- Closes the lower end of a gripper's air cylinder and is the piston's lower stop.
- Datum: the housing's base, z up. Recess in the base: 56.5 wide, open front and back over 50, and 5.4 deep. A mounting plate may lie flat against the base.
- Cylinder: 40 mm bore, its mouth at z 5.4. The stop face must be at z 6.6.
- Piston: rim Ø39.75; a Ø28 hub hangs 4.3 below the stop face.
- Housing threads: M4 on 32 x 42, for button heads Ø7.6 and 2.2 high.
- Opening air arrives at the mouth, on the right seen from the front, 20 from the axis and 27.5° from the long axis toward the front; it must get under the resting piston.
- 7 bar inside, no leak. Yearly need: 1,000.

The recess fixes the outline: 56.3 x 50, and 5.2 thick so that it stays 0.2 inside the base and never lifts the gripper off its plate. 6061-T6 milled from flat bar is enough. Over the gasket, 7 bar pushes with 1,698 x 0.7 = 1.19 kN, or about 300 N a screw.

A pilot 39.9 across and 1.2 high centres the cover in the bore, and its face is the stop. Round it, a closed groove 1.15 deep squeezes a 43.5 x 1.5 O-ring by 23% while the metal faces meet.

A Ø30 dish takes the piston's hub. Its floor is 1.8 mm, which bends to about 36 MPa at 7 bar. A 4 mm channel leads the air through the pilot into the dish. The screw heads sit in notches 2.6 deep, open to the edges, so an end mill cuts them straight in.

The model, in build123d:

```python
"""End cover: z up from its underside, which lies 0.2 above the housing's base; the front is toward -Y."""

from build123d import *

EDGE = 0.3  # broken edges and lead-ins
BODY_W = 50
BORE = 40  # the housing's cylinder, H7
PORT_X = 48
PORT_DEPTH = 12.5
COVER_L, COVER_T = 56.3, 5.2
COVER_HOLE_D = 4.3
COVER_SCREW_X = 32
COVER_SCREW_Y = 42
HEAD_NOTCH_W, HEAD_NOTCH_DEPTH = 8.4, 2.6
PILOT_D, PILOT_H = BORE - 0.1, 1.2  # centres the cover in the cylinder; the recess's walls keep it square
DISH_D, DISH_FLOOR = 30, 1.8
AIR_CHANNEL_W, AIR_CHANNEL_REACH, AIR_CHANNEL_FLOOR = 4, 20.3, 3.2
GASKET = (43.5, 1.5)  # O-ring: bore and cord
GASKET_GROOVE_D, GASKET_GROOVE_W, GASKET_GROOVE_DEPTH = GASKET[0] + 2 * GASKET[1], 2.1, 1.15


def pair(pitch):
    return [-pitch / 2, pitch / 2]


def grid(x_pitch, y_pitch):
    return [(x, y) for x in pair(x_pitch) for y in pair(y_pitch)]


COVER_HOLES = grid(COVER_SCREW_X, COVER_SCREW_Y)
UP = (Align.CENTER, Align.CENTER, Align.MIN)
FEED_WAY = Vector(PORT_X / 2, PORT_DEPTH - BODY_W / 2).normalized()  # from the cylinder's axis to the opening port's end

with BuildPart() as cover:
    Box(COVER_L, BODY_W, COVER_T, align=UP)
    chamfer(cover.edges().filter_by(Axis.Y).group_by(Axis.Z)[-1], EDGE)

    # Pilot, and the gasket's closed groove round it
    Cylinder(PILOT_D / 2, COVER_T + PILOT_H, align=UP)
    with BuildSketch(Plane.XY.offset(COVER_T)):
        Circle(GASKET_GROOVE_D / 2)
        Circle(GASKET_GROOVE_D / 2 - GASKET_GROOVE_W, mode=Mode.SUBTRACT)
    extrude(amount=-GASKET_GROOVE_DEPTH, mode=Mode.SUBTRACT)

    # Dish for the piston's hub, and the opening air's channel into it
    with Locations((0, 0, DISH_FLOOR)):
        Cylinder(DISH_D / 2, COVER_T, align=UP, mode=Mode.SUBTRACT)
    with BuildSketch(Plane.XY.offset(AIR_CHANNEL_FLOOR)):
        end = FEED_WAY * (AIR_CHANNEL_REACH - AIR_CHANNEL_W / 2)
        SlotCenterPoint(end / 2, end, AIR_CHANNEL_W)
    extrude(amount=COVER_T, mode=Mode.SUBTRACT)

    # Screw holes, with notches for the heads that are open to front and back
    with BuildSketch():
        with Locations(*grid(COVER_SCREW_X, BODY_W)):
            SlotCenterToCenter(BODY_W - COVER_SCREW_Y, HEAD_NOTCH_W, rotation=90)
    extrude(amount=HEAD_NOTCH_DEPTH, mode=Mode.SUBTRACT)
    with Locations(*COVER_HOLES):
        Hole(COVER_HOLE_D / 2)

result = cover.part
```
